A sprung electromagnet hangs under a round arm and picks up chessmen. Its lead arrives in a 9 mm corrugated hose. Your part anchors the hose and stops the magnet from turning. The datum is the arm's axis at its foot: x right, y away, z up.

- The arm is 38 mm across. An M3 screw enters its front at z = 12 and may hold your part too.
- The magnet is 40 mm across and 25 mm high. It hangs with its top at z = -4 and floats up to z = 0.
- The lead's grommet, 5 mm across, sticks out 4 mm toward the front right, at 45 degrees, 7 mm below the magnet's top.
- The hose comes from the left along y = -27.5, midway between two rows of men. The next man may reach to y = -43. At rest, stay above the magnet's face at z = -29.

The hose tugs with about 5 N and goes in with its wires connected. Two a year.

The magnet has to float 4 mm but not turn, so its own grommet does the guiding. It stands in an upright slot 5.6 mm wide, with 0.3 mm of play to each side. The slot allows 4.6 mm of rise, more than the float uses. Round the magnet the part is bored to 42 mm, 1 mm clear.

Above, a saddle fits the arm's curve, 3 mm thick in front, and shares the arm's screw at z = 12. The curve and the screw together keep it from turning.

The hose lies in a ring 15 mm long and 14 mm outside, on the line y = -27.5, its axis at z = -21. So it ends 1 mm above the resting magnet's face, and with its front at y = -33.6 it stays clear of the next man. The 7 mm mouth faces forward for snapping the hose in, and a 0.5 mm rib catches one groove.

It is PETG, printed on its end. The layers run round the ring, so the mouth can spring open without splitting.

The part in build123d (millimetres):

```python
"""Hose clamp. A saddle on the ram holds the hose's end. The magnet's grommet floats in its slot, which keeps the magnet from turning."""

from collections import namedtuple
from build123d import *

UP = (0, 0, 1)
DOWN = (0, 0, -1)
EAST = (1, 0, 0)
BACK = (0, 1, 0)
FORE = (0, -1, 0)
ON_BASE = (Align.CENTER, Align.CENTER, Align.MIN)
SQUARE = 55
RAM_D = 38
RAM_CROSS = 12
FLOAT = 4
MAGNET_D = 40
MAGNET_H = 25
OUTLET_D = 5
OUTLET_Z = 18
OUTLET_WAY = (1, -1, 0)
HOSE_D = 9
HOSE_RING_D = 14
HOSE_MOUTH = 7
HOSE_RIB = 0.5
HOSE_CLAMP_X, HOSE_CLAMP_Y, HOSE_CLAMP_Z, SADDLE_T = (8, 23), -9, -21, 3  # from the ram's foot
SADDLE_X, SADDLE_Z = -6, (4, 20)
HOSE_LINE = -SQUARE / 2  # the clamp aims the hose between two ranks, past the neighbouring men
Bore = namedtuple("Bore", "at along d depth sink", defaults=(0,))
M3_CLEAR = 3.4


def block(x, y, z, mode=Mode.ADD):
    """A box between the given limits along each axis."""
    with Locations((sum(x) / 2, sum(y) / 2, sum(z) / 2)):
        Box(abs(x[1] - x[0]), abs(y[1] - y[0]), abs(z[1] - z[0]), mode=mode)


def round_bar(d, length, at=(0, 0, 0), along=UP, mode=Mode.ADD):
    with Locations(Plane(at, z_dir=along)):
        Cylinder(d / 2, length, align=ON_BASE, mode=mode)


def drill(holes):
    for size in dict.fromkeys((h.d, h.depth, h.sink) for h in holes):
        d, depth, sink = size
        with Locations(*[Plane(h.at, z_dir=h.along) for h in holes if (h.d, h.depth, h.sink) == size]):
            Cylinder(d / 2, depth, align=ON_BASE, mode=Mode.SUBTRACT)
            if sink:
                Cone(sink / 2, d / 2, (sink - d) / 2, align=ON_BASE, mode=Mode.SUBTRACT)


def outline(points, plane=Plane.XY):
    """A face from corners (u, v, radius)."""
    with BuildSketch(plane) as sketch:
        Polygon(*[p[:2] for p in points], align=None)
        for u, v, radius in points:
            if radius:
                fillet(sketch.vertices().sort_by_distance((u, v, 0))[0], radius)
    return sketch.sketch


def sharp(points, plane=Plane.XY):
    return outline([(*p, 0) for p in points], plane)


def hose_ring(at, along, mouth, length):
    """The corrugated hose snaps in through the mouth, and a rib stands in one of its grooves."""
    plane, r, middle = Plane(at, mouth, Vector(mouth).cross(Vector(along))), HOSE_D / 2 + 0.1, length / 2
    bore = [(0, 0), (r, 0), (r, middle - 0.8), (r - HOSE_RIB, middle - 0.2), (r - HOSE_RIB, middle + 0.2), (r, middle + 0.8), (r, length), (0, length)]
    round_bar(HOSE_RING_D, length, at, along)
    revolve(sharp(bore, plane), Axis(at, along), mode=Mode.SUBTRACT)
    extrude(sharp([(0, 0), (HOSE_D, 0), (HOSE_D, length), (0, length)], plane), amount=HOSE_MOUTH / 2, both=True, mode=Mode.SUBTRACT)


front, outlet = (-RAM_D / 2 - SADDLE_T, HOSE_CLAMP_Y), OUTLET_Z - MAGNET_H - FLOAT / 2
foot = HOSE_CLAMP_Z - HOSE_RING_D / 2
with BuildPart() as clamp:
    block((SADDLE_X, HOSE_CLAMP_X[1]), front, SADDLE_Z)
    block(HOSE_CLAMP_X, front, (HOSE_CLAMP_Z - HOSE_D / 2, SADDLE_Z[0]))
    hose_ring((HOSE_CLAMP_X[0], HOSE_LINE, HOSE_CLAMP_Z), EAST, FORE, HOSE_CLAMP_X[1] - HOSE_CLAMP_X[0])
    drill([Bore((0, 0, 0), UP, RAM_D, SADDLE_Z[1]), Bore((0, 0, 1), DOWN, MAGNET_D + 2, 1 - foot), Bore((0, front[0], RAM_CROSS), BACK, M3_CLEAR, 2 * SADDLE_T)])
    with BuildSketch(Plane((0, 0, outlet), UP, OUTLET_WAY)):
        SlotCenterToCenter(FLOAT + 0.6, OUTLET_D + 0.6)
    extrude(amount=MAGNET_D, mode=Mode.SUBTRACT)

result = clamp.part
```
